The stirring spindle of a cooking robot runs in ball bearings, 42 mm outside. The upper one ends flush with the top of its housing, which is 58 mm across. Design the cover that keeps the bearings down.

The housing has three M4 threads on a 50 mm circle. The spindle's circlip, 23 mm across, turns in the middle and must stay free. A belt pulley turns 10 mm above the housing's top, with a magnet in its underside at 27 mm radius.

The cover also carries the Hall sensor that finds the park position. The sensor is 5 mm thick and 10 mm wide, reaches from 23 to 46 mm radius, and is held by one M3 screw at 41 mm. It should pass about 2 mm under the magnet.

If the arm closes on something hard, the spindle pushes up with some 300 N. The space is dry and closed.

Two jobs share one flat plate here, so there is no separate sensor bracket to align. It is laser-cut from 3.04 mm 304.

The thickness comes from the sensor. Of the 10 mm under the pulley, the sensor takes 5 and the plate 3.04, which leaves 1.96 mm to the magnet without shims. It is also stiff enough: 300 N over three screws is 100 N each.

The centre hole is 36 mm. That covers the outer 3 mm of the bearing all round, so the plate bears on the outer ring only, and the 23 mm circlip turns freely inside. Three 4.5 mm holes take the M4 screws. Low button heads end about 5 mm below the pulley.

A tab 16 mm wide runs out to 48 mm radius under the sensor. Its M3 hole at 41 mm is tapped straight into the plate, which gives six turns of thread and needs no nut underneath.

CAD program (FreeCAD, mm):

```python
"""Bearing cap."""

import math
import FreeCAD as App
import Part
from FreeCAD import Vector

P3 = 3.04
CLEAR = {3: 3.4, 4: 4.5, 5: 5.5, 6: 6.6, 8: 9}
HEAD_D = 58
CAP_PCD = 50
HALL_R = 41


def polar(r, angle):
    return r * math.cos(math.radians(angle)), r * math.sin(math.radians(angle))


def ring_of(count, r, start=0):
    return [polar(r, start + 360 * k / count) for k in range(count)]


def rect(u0, u1, v0, v1, r):
    """A plate of thickness P3 with rounded corners."""
    box = Part.makeBox(u1 - u0, v1 - v0, P3, Vector(u0, v0, 0))
    corners = [e for e in box.Edges if e.BoundBox.ZLength > P3 / 2]
    return box.makeFillet(r, corners)


def annulus(outer, inner):
    return Part.makeCylinder(outer / 2, P3).cut(Part.makeCylinder(inner / 2, P3))


def holes(d, centres):
    return [Part.makeCylinder(d / 2, P3 + 2, Vector(x, y, -1)) for x, y in centres]


part = annulus(HEAD_D + 4, 36)
part = part.fuse(rect(-48, -25, -8, 8, 3)).removeSplitter()  # carries the Hall sensor
part = part.cut(holes(CLEAR[4], ring_of(3, CAP_PCD / 2)))
part = part.cut(holes(3, [(-HALL_R, 0)]))

result = part
Part.show(result)
```
